This part closes one side of a crawler's watertight electronics box and carries a track unit; 100 are needed a year. Measured from ground level midway between the axles, the box's U-shaped strip has its outer faces at x −32 and 161 mm and z 27 mm, with 4 mm outside corner radii, and a frame rests on top at z 131.5 mm. The track unit offers M5 threads at x −15 and 70 mm, z 44.5 and 88.5 mm, two 4 mm grooved pins, about 4.25 mm over their raised grooves, at the same x and z 66.5 mm, and a 57 mm round motor flange at x 125.5 mm, z 66.5 mm, which must pass through. A foam ring, 55 mm inside and 63 mm outside, is glued to the wall's inner face and hugs the flange. One track may carry the robot's full 83 N, 23 mm outside the wall, with 90 N of pull, in damp soil.

A flat wall is enough, because the track unit brings its own stiff plate. I laser-cut it from 2 mm 5052 aluminium, which welds well, and powder-coat it after welding. The outline follows the strip, including its 4 mm corner radii, so the seam can run unbroken.

Bolt friction holds the track; if it slips, the pins stop it. Pull at the ground and weight midway between the axles then put (90 × 66.5 + 83 × 27.5) / 85 = 97 N on each pin besides its share of both, about 150 N in all: 150 / (4 × 2) = 19 MPa in the sheet. Their holes are 4.6 mm, because 4.3 mm would leave only 0.05 mm over the grooves, which the powder alone would fill, so the pins might not enter. They and the bolt holes are plugged during coating. That leaves 0.35 mm for cutting and welding errors, and the pins still bear before the bolts, which have 0.5 mm.

Water could creep between wall and plate to these six holes, and nothing in the part's shape stops it. So once the bolts are tight, each bolt head and pin end gets a bead of neutral silicone inside the box. It must be renewed whenever the track comes off.

The motor port is 58 mm, 0.5 mm clear all round the flange. It leaves 6.5 mm of sheet to the rear edge and 10.5 mm below. The foam ring covers the gap and is glued to 2.5 mm of sheet round it. The hole pattern needs no countersinks or bends, so the same piece fits either side of the box.

The part in build123d (millimetres):

```python
"""Box side. y is up."""

from build123d import *

CLEAR = {2: 2.4, 3: 3.4, 4: 4.5, 5: 5.5, 6: 6.6}  # clearance holes, ISO 273
SHEET, BEND_R = 2, 2  # hull sheet and its inside radius
AXLE_X, AXLE_Z = 125.5, 66.5
BOLTS = [(x, z) for x in (-15, 70) for z in (-22, 22)]  # track unit to box
DOWELS = [(-15, 0), (70, 0)]
DOWEL_D = 4
DOWEL_PLAY = 0.6  # the pins' raised grooves take 0.25 of it; plug these and the bolt holes during coating
BELLY = 27
BOX_FRONT = -32
BOX_REAR = 161
RIM_TOP = 137.5
RIM_T = 6
MOTOR_PORT = 58
WALL_TOP = RIM_TOP - RIM_T
BEND_OUT = BEND_R + SHEET
BOX_LINE = [(BOX_FRONT, WALL_TOP), (BOX_FRONT, BELLY), (BOX_REAR, BELLY), (BOX_REAR, WALL_TOP)]

with BuildPart() as side:
    with BuildSketch() as outline:
        Polygon(*BOX_LINE, align=None)
        fillet(outline.vertices().group_by(Axis.Y)[0], BEND_OUT)
        for points, d in (([(AXLE_X, 0)], MOTOR_PORT), (BOLTS, CLEAR[5]), (DOWELS, DOWEL_D + DOWEL_PLAY)):
            with Locations(*[(x, AXLE_Z + z) for x, z in points]):
                Circle(d / 2, mode=Mode.SUBTRACT)
    extrude(amount=SHEET)

result = side.part
```
